A belt turns the camera tray of a drone gimbal about its tilt axis. Design the wheel on the tray's side.

- Drive: a 1.2 N m servo with 180 degrees of travel and an 18-tooth HTD 3M pulley with flanges. Belt 6 mm wide, 162 mm long, at 49.4 mm centres.
- The tray must turn through 120 degrees with at least 1.5 N m available.
- Mounting face: the tray's upright cheek, 1.5 mm aluminium. It has a 4.1 mm hole on the axis and three 2.7 mm holes on a 14 mm circle.
- The belt's near edge runs 1 mm from the cheek.
- On the far side an M4 threaded journal pin, 6.5 mm of thread, screws in on the axis. Its shoulder must seat 8 mm from the cheek.
- 120 a year; outdoors and dusty.

Teeth first. With 24, the tray gets 1.2 x 24 / 18 = 1.6 N m, and its 120 degrees take 160 of the servo's 180. That count also suits the 162 mm belt at the given centres.

The wheel is 8 mm thick, as the pin's shoulder asks, so the 6 mm belt has 1 mm to spare on each side. It has no flanges, because the servo's pulley already guides the belt.

The outside is 22.2 mm across, with round grooves 2 mm wide and 1.28 mm deep. They are drilled in the solid, and a 1.5 mm end mill, run round the rim, then opens them and rounds their edges to 0.3 mm, which avoids a form cutter for a small lot. The drilled holes' centres lie 0.28 mm inside the rim. At 0.15 mm the grooves would be only 1.15 mm deep: the belt's teeth, about 1.2 mm high, would stand on the bottom and hold the belt off the rim. Sharp edges would wear the belt. About 1.55 mm stays between a groove and the nearest screw hole.

Three M2.5 threads on the 14 mm circle carry the torque: 1.6 N m / (3 x 7 mm) = 76 N each. The centre is threaded M4 for the pin. 6061-T6 aluminium holds these small threads, is light on a moving tray and can be anodised against wear.

The part in CadQuery (millimetres):

```python
"""Tilt pulley."""

from math import cos, radians, sin
import cadquery as cq

BELT_PITCH = 3
TRAY_TEETH = 24
PULLEY_T, PULLEY_PCD, PULLEY_GROOVE, PULLEY_GROOVE_IN, PULLEY_EDGE = 8, 14, 2, 0.28, 0.3  # grooves 1.28 deep, with rounded edges that spare the belt


def polar(r, angle):
    return r * cos(radians(angle)), r * sin(radians(angle))


PULLEY_SCREWS = [polar(PULLEY_PCD / 2, a) for a in (30, 150, 270)]


def pulley_r(teeth):
    """Outside radius of an HTD 3M pulley."""
    return teeth * BELT_PITCH / 6.283 - 0.38


def pulley_teeth(teeth):
    grooves = (
        cq.Workplane("XY")
        .polarArray(pulley_r(teeth) - PULLEY_GROOVE_IN, 0, 360, teeth)
        .circle(PULLEY_GROOVE / 2)
        .extrude(PULLEY_T)
    )
    wheel = cq.Workplane("XY").circle(pulley_r(teeth)).extrude(PULLEY_T).cut(grooves)
    return wheel.edges("|Z").fillet(PULLEY_EDGE)


pulley = (
    pulley_teeth(TRAY_TEETH)
    .faces(">Z")
    .workplane(origin=(0, 0, 0))
    .hole(2 * 2)
    .pushPoints(PULLEY_SCREWS)
    .hole(2 * 1.25)
)

result = pulley
```
